- Joins a stepper motor to the end of a machine slide and holds the lead screw's thrust bearings. Datum: the slide's end face, z = 0, on the screw's axis.
- Slide: two M4 threads at x ±10, y 11. The mount must be able to shift a little, so that the screw's nut centres it.
- Bearing pair: 22 mm outside, from z 2.5 to 14.5, on a shim ring of 16 x 22, nominally 0.2 mm thick and chosen in steps of 0.05 to suit the pair's width. A 13 mm shaft shoulder turns ahead of it.
- Retainer on the pair: 37.8 mm disc, 3 thick, held by the M4 screws and by M3 screws at x ±10, y −11.
- Motor: 56.4 mm square, face at z 47, pilot 38.1, M4 screws on a 47.14 mm square.
- Shaft coupling: 17 mm across; its set screw at z 22 is tightened from the side, through a hole that a rubber blanking plug for 6 mm then shuts.
- Load: 800 N along the axis either way; 0.9 N m. Splashes. 150 a year.

Motor and bearings must share one axis, so their two seats are bored in one chucking. That makes this a turned piece, from 6061 bar, with the flange milled square afterwards to 57 mm.

The 38.1 mm pilot bore runs on down to a web, which lets the retainer in from the motor's side. The web's face lies at z 14.47, so the bearings stand nominally 0.03 mm proud. Their width varies by more than that, so the shim is chosen to leave 0.01 to 0.06 mm: the retainer nips them first and then rests on solid metal. A shoulder 2.3 mm thick, with an 18.5 mm hole, takes the thrust toward the slide.

Outside, a cone grows from 43 to 51 mm, which leaves 3.8 mm of wall at the web and more toward the motor. The flange is 6 mm thick and tapped M4. Holes of 4.5 mm for the slide's screws give the mount its float, and a 6 mm hole in the side admits the key and then takes the plug, which keeps splashes out.

The model, in build123d:

```python
"""Motor mount. It floats on its two screws, which are tightened with the nut wound up close, so that the nut centres it."""

from build123d import *

PITCH = {3: 0.5, 4: 0.7, 5: 0.8, 6: 1, 8: 1.25, 10: 1.5}
CORE = {3: 2.5, 4: 3.3, 5: 4.2, 6: 5, 8: 6.8, 10: 8.5}
CLEAR = {3: 3.4, 4: 4.5, 5: 5.5, 6: 6.6, 8: 9}
LEAD_IN = 0.5
STEP_HOLES = 47.14
STEP_PILOT = 38.1
STEP_SCREWS = [(sx * STEP_HOLES / 2, sy * STEP_HOLES / 2) for sx in (1, -1) for sy in (1, -1)]
MOUNT_L, MOUNT_FLANGE, MOUNT_W, MOUNT_BLANK, MOUNT_SMALL, MOUNT_LARGE = 47, 6, 57, 78, 43, 51
MOUNT_SHOULDER, MOUNT_RECESS, MOUNT_ACCESS = 2.3, 18.5, 6
MOUNT_SPREAD, MOUNT_OFFSET = (-10, 10), 11
THRUST_D = 22
THRUST_W = 6
SHIM_T = 0.2
THRUST_Z = MOUNT_SHOULDER + SHIM_T
THRUST_TOP = THRUST_Z + 2 * THRUST_W
THRUST_NIP = 0.03  # shimmed to 0.01 to 0.06: the retainer nips the outer rings and then lies on the mount's web
MOUNT_WEB = THRUST_TOP - THRUST_NIP
COUPLING_THREAD = (13.3, 18.7)
OLDHAM_L = 20
OLDHAM_HUB = 6.6
OLDHAM_Z = COUPLING_THREAD[1]
OLDHAM_SCREWS = (OLDHAM_HUB / 2, OLDHAM_L - OLDHAM_HUB / 2)
UP = (Align.CENTER, Align.CENTER, Align.MIN)
CUT = Mode.SUBTRACT
PX = (1, 0, 0)
PZ = (0, 0, 1)
NZ = (0, 0, -1)


def on(point, way, across=None):
    """A place whose z points along way."""
    return Plane(point, x_dir=across, z_dir=way).location


def rod(points, way, d, length, mode=Mode.ADD):
    with Locations(*[on(p, way) for p in points]):
        Cylinder(d / 2, length, align=UP, mode=mode)


def drilled(points, way, d, depth):
    rod(points, way, d, depth, CUT)


def tapped(points, way, d, depth):
    """A blind thread, with its core hole two pitches deeper."""
    drilled(points, way, d, depth)
    drilled(points, way, CORE[d], depth + 2 * PITCH[d])


def turned(*corners):
    """Revolves an outline of (diameter, z) about z."""
    with BuildSketch(Plane.XZ, mode=Mode.PRIVATE) as half:
        Polygon(*[(d / 2, z) for d, z in corners], align=None)
    revolve(half.sketch, Axis.Z)


def outside(d, z0, z1, c0=LEAD_IN, c1=LEAD_IN):
    """A rising run of an outline along a shaft, with its ends chamfered."""
    return ([(d - 2 * c0, z0)] if c0 else []) + [(d, z0 + c0), (d, z1 - c1)] + ([(d - 2 * c1, z1)] if c1 else [])


def inside(d, z1, z0, c1=LEAD_IN, c0=LEAD_IN):
    """A falling run of an outline along a bore, with its mouths chamfered."""
    return ([(d + 2 * c1, z1)] if c1 else []) + [(d, z1 - c1), (d, z0 + c0)] + ([(d + 2 * c0, z0)] if c0 else [])


def mount_outline():
    """The mount as turned, before its flange is made square; the motor's pilot and the bearings' seat are bored in one chucking."""
    neck = MOUNT_L - MOUNT_FLANGE
    return [(MOUNT_SMALL - 1, 0), (MOUNT_SMALL, LEAD_IN), (MOUNT_LARGE, neck), *outside(MOUNT_BLANK, neck, MOUNT_L),
            *inside(STEP_PILOT, MOUNT_L, MOUNT_WEB, LEAD_IN, 0), *inside(THRUST_D, MOUNT_WEB, MOUNT_SHOULDER, 0.3, 0), *inside(MOUNT_RECESS, MOUNT_SHOULDER, 0, 0)]


with BuildPart() as mount:
    turned(*mount_outline())
    with BuildSketch():
        RectangleRounded(MOUNT_W, MOUNT_W, 5)
    extrude(amount=MOUNT_L, mode=Mode.INTERSECT)
    drilled([(x, y, MOUNT_L - MOUNT_FLANGE) for x, y in STEP_SCREWS], PZ, 4, MOUNT_FLANGE)
    drilled([(x, MOUNT_OFFSET, 0) for x in MOUNT_SPREAD], PZ, CLEAR[4], MOUNT_WEB)
    tapped([(x, -MOUNT_OFFSET, MOUNT_WEB) for x in MOUNT_SPREAD], NZ, 3, 8)
    drilled([(0, 0, OLDHAM_Z + OLDHAM_SCREWS[0])], PX, MOUNT_ACCESS, MOUNT_W)  # reaches the coupling's set screw

result = mount.part
```
